A depth camera of 75 g looks out through a window low in a robot's body, and it has to be carried from the upright spine behind it. The datum is the spine's front face at the camera's height. The camera's back must stand 85 mm in front of that face. The camera is 90 mm wide and 25 mm high, with two M3 threads 45 mm apart on its middle line. Fixing points on the spine lie 52 mm lower: two M5 threads 40 mm apart that can slide up and down, with a 3 mm pin midway that sets the height. The camera can be fitted on the bench, but the spine's screws are reached only from the front. It sees driving vibration indoors; 60 are needed a year.

The screws set the shape. If the arm ran straight forward from them, it would stand in the driver's way. So the strip rises from the spine's screws, steps forward 28 mm below the camera's middle line, and turns up behind the camera. This Z leaves the two M5 heads open to the front.

It is 2 mm S235, laser cut, bent twice and zinc plated. A width of 64 mm covers both screw pairs. The camera's weight acts about 97 mm out: 0.74 × 97 = 72 N·mm on a modulus of 43 mm³, under 2 MPa. The sheet is chosen for stiffness, not strength.

A 3.2 mm hole drops over the spine's pin, so the height needs no measuring. The camera's holes are 3.4 mm.

The part in FreeCAD (millimetres):

```python
"""Skirt camera bracket."""

import math

import FreeCAD as App
import Part
from FreeCAD import Vector

CLEAR = {2: 2.4, 2.5: 2.9, 3: 3.4, 4: 4.5, 5: 5.5, 6: 6.6, 8: 9}  # ISO 273 medium
DOWEL = 3
THIN = 2
SKIRT_FLOOR = 132
SPINE = (80, 40)
SLOT_X = 20
CAMERA, CAMERA_HOLES, CAMERA_DROP, CAMERA_GAP = (90, 25, 25), 45, 52, 2  # the gap behind the pane takes up the shell's scatter
Y = Vector(0, 1, 0)
SIDES = (1, -1)


def pairs(x, y, z=0):
    """A point and its mirror image across the robot's middle."""
    return [Vector(s * x, y, z) for s in SIDES]


def hole(shape, places, d, depth, way):
    return shape.cut([Part.makeCylinder(d / 2, depth, p, way) for p in places])


def bend(centre, radius, side):
    """A quarter arc in the YZ plane: up and to +y of its centre for side 1, down and to -y for side -1."""
    r = side * radius
    k = r * math.sqrt(0.5)
    return Part.Arc(centre + Vector(0, r, 0), centre + Vector(0, k, k), centre + Vector(0, 0, r)).toShape()


def folded(points, t, x):
    """The section of a bent sheet from its outline, at x; the inside radius equals the thickness."""
    (bottom, step, back, top) = points
    low = Vector(x, -2 * t, step - 1.5 * t)
    high = Vector(x, back + 2 * t, step + 1.5 * t)
    edges = [
        Part.makeLine(Vector(x, 0, bottom), Vector(x, 0, low.z)),
        bend(low, 2 * t, 1),
        Part.makeLine(Vector(x, low.y, step + t / 2), Vector(x, high.y, step + t / 2)),
        bend(high, t, -1),
        Part.makeLine(Vector(x, back + t, high.z), Vector(x, back + t, top)),
        Part.makeLine(Vector(x, back + t, top), Vector(x, back, top)),
        Part.makeLine(Vector(x, back, top), Vector(x, back, high.z)),
        bend(high, 2 * t, -1),
        Part.makeLine(Vector(x, high.y, step - t / 2), Vector(x, low.y, step - t / 2)),
        bend(low, t, 1),
        Part.makeLine(Vector(x, -t, low.z), Vector(x, -t, bottom)),
        Part.makeLine(Vector(x, -t, bottom), Vector(x, 0, bottom)),
    ]
    return Part.Face(Part.Wire(edges))


floor = SKIRT_FLOOR

back, step = SPINE[1] / 2 + CAMERA[1] + CAMERA_GAP - floor, -28
half = SLOT_X + 12
piece = folded((-CAMERA_DROP - 10, step, back, 12), THIN, -half).extrude(Vector(2 * half, 0, 0))
piece = hole(piece, pairs(SLOT_X, 0, -CAMERA_DROP), CLEAR[5], THIN, -Y)
piece = hole(piece, [Vector(0, 0, -CAMERA_DROP)], DOWEL + 0.2, THIN, -Y)
piece = hole(piece, pairs(CAMERA_HOLES / 2, back), CLEAR[3], THIN, Y)

result = piece
Part.show(result)
```
